Where a motor's leads pass through its cast aluminium cover to a cable socket, the bare edge of the hole must not chafe them. The hole is 7.5 mm across and about 12.5 mm deep on its centreline, from a flat pad to a curved inner wall, which makes it 11.4 mm deep at one side and 14.2 at the other. The socket closes the pad; its face has a recess 14 mm across and 1.2 mm deep, in which an O-ring of 11 mm inside diameter and 1.5 mm cord must seal undisturbed. The leads go on into the socket through a 7.5 mm hole in the recess's floor. Up to four leads of 1.5 mm or eight of 0.9 mm pass through, near a winding that may reach 146 °C. There are two in each motor, so 20,000 a year.

Vibration rubs leads against a cast edge, so the hole gets a soft lining. Silicone stands the heat and is pressed in a simple mould that parts at the top of the head.

The sleeve is 7.6 mm across, 0.1 over the hole, so it stays put while the leads are threaded. Its 15 mm length passes the hole's deepest side, 14.2 mm, by 0.8 mm and so covers the whole edge at the curved wall. A 14 mm sleeve would pass the 12.5 mm on the centreline, but end 0.2 mm short at the deepest side. That would leave a piece of cast edge bare, with only the sleeve's 1 mm wall to hold the leads off it. The far end is tapered outside for entry, and the bore's edge there is rounded where the leads bend away.

A head 10 mm across and 1.2 mm high fills the depth of the socket's recess. The socket traps it without glue, and it stays 0.5 mm a side clear of the O-ring as laid in, and about 0.25 mm once the socket squeezes the cord to 1.2 mm and it spreads inward. Four 1.5 mm leads bundle to about 3.6 mm, so the 5.5 mm bore lets them through loosely.

The part in FreeCAD (millimetres):

```python
"""Lead bush. It lines a lead hole; z = 0 lies on the pad."""

import FreeCAD as App
import Part
from FreeCAD import Vector

LEAD_IN = 0.5
GROOVE_DEPTH = 1.2
LEAD_HOLE = 7.5
BUSH_HEAD = 10
BUSH_BORE = 5.5
BUSH_L = 15  # the hole is 14.2 deep at one side


def half_section(*corners):
    """Half the section of a round piece, through (radius, z) corners."""
    points = [Vector(r, 0, z) for r, z in corners]
    return Part.Face(Part.makePolygon(points + points[:1]))


outside, bore = LEAD_HOLE / 2 + 0.05, BUSH_BORE / 2
section = half_section((bore, GROOVE_DEPTH), (BUSH_HEAD / 2, GROOVE_DEPTH), (BUSH_HEAD / 2, 0), (outside, 0), (outside, LEAD_IN - BUSH_L),
                       (outside - 0.3, -BUSH_L), (bore, -BUSH_L))
bush = section.revolve(Vector(0, 0, 0), Vector(0, 0, 1), 360)

# round the lower mouth of the bore
mouth = [e for e in bush.Edges
         if isinstance(e.Curve, Part.Circle)
         and abs(e.Curve.Radius - bore) < 1e-4
         and abs(e.Curve.Center.z + BUSH_L) < 1e-4]
bush = bush.makeFillet(0.3, mouth)

result = bush
Part.show(result)
```
